At the front end of a scroll pump's crank pin, something must keep the bearings' inner rings on the pin while a bellows full of air pushes the scroll forward with 1.35 kN. Taking the front face of the inner ring as datum, that ring measures 20 mm inside and 28.5 mm outside, the 20 mm pin ends 0.5 mm behind it, and an M6 cap screw with a 10 mm head goes into the pin's centre. The bearing's seal and outer ring do not turn with the pin, nor does the scroll, whose recess round this place is 39 mm wide and 5 mm deep, with a 10.3 mm hole through its floor for the screw's head and a plug in that hole from 11 mm ahead of the datum; speed is 1,800 rpm, and 400 pumps a year take one each.

A plain thick washer is enough: 27 mm outside, 4 mm thick, with a 6.6 mm hole for the M6 screw. It is turned from C45 bar, drilled and parted off.

At 27 mm it covers 3.5 mm of the inner ring's width all round, yet ends 0.7 mm inside the ring's edge, so it cannot rub on the seal, which does not turn with the cap. The pin ends 0.5 mm short, so the screw clamps the ring and not the pin.

The cap bridges the ring's 20 mm bore between screw head and ring, which is why it is not thin sheet. Under the head's edge the thrust gives 1,350 / (π × 10 × 4) = 11 MPa in shear, and the screw's preload comes on top. Bending is the harder load: held at the ring's bore and pressed 5 mm further in, the cap takes 6 × 1,350 × 5 / (2π × 4² × 3.3 × ln(13.5 / 3.3)) = 87 MPa from the thrust at the edge of its hole. A fully tightened M6 screw, at some 10 kN, would give over 600 MPa there, and C45 bar yields at about 305. So tighten the screw to 4 N·m only, with threadlocker: that is about 3.3 kN, still 2.4 times the thrust, and at most 300 MPa with the thrust on top. Four millimetres also leave 1 mm to the floor of the scroll's recess, and 1 mm between the screw's head and the plug.

The head itself needs more room than the floor's 10.3 mm hole gives: there it turns with 0.15 mm all round, and a knurled head, which may measure 10.22 mm, with 0.04 mm. No change to the cap cures that, so the scroll's designer is asked to bore the hole out to 12 mm from the recess, as far as 10.5 mm ahead of the datum, before the pump is built. Even a knurled head then has 0.89 mm all round, and it ends 0.5 mm short of the step. Beyond the step the hole keeps its 10.3 mm for the plug.

CAD program (build123d, mm):

```python
"""Crank cap."""

import functools
from build123d import *

CLEAR = {3: 3.4, 4: 4.5, 5: 5.5, 6: 6.6, 8: 9}
CUT = Mode.SUBTRACT
MIDDLE = [(0, 0)]


def rod(d, z0, z1, spots=MIDDLE, on=Plane.XY, mode=Mode.ADD):
    with BuildSketch(on.offset(z0)) as circles:
        with Locations(*spots):
            Circle(d / 2)
    extrude(circles.sketch, z1 - z0, dir=on.z_dir, mode=mode)


def bore(d, z0, z1, spots=MIDDLE, on=Plane.XY):
    rod(d, z0, z1, spots, on, CUT)


@functools.cache
def make_ring(inner_d, outer_d, length, edge=0):
    """A flat ring that stands on z = 0; edge, if given, chamfers its rims."""
    with BuildPart() as ring:
        rod(outer_d, 0, length)
        bore(inner_d, 0, length)
        if edge:
            chamfer(ring.edges().filter_by(GeomType.CIRCLE), edge)
    return ring.part


result = make_ring(CLEAR[6], 27, 4)
```
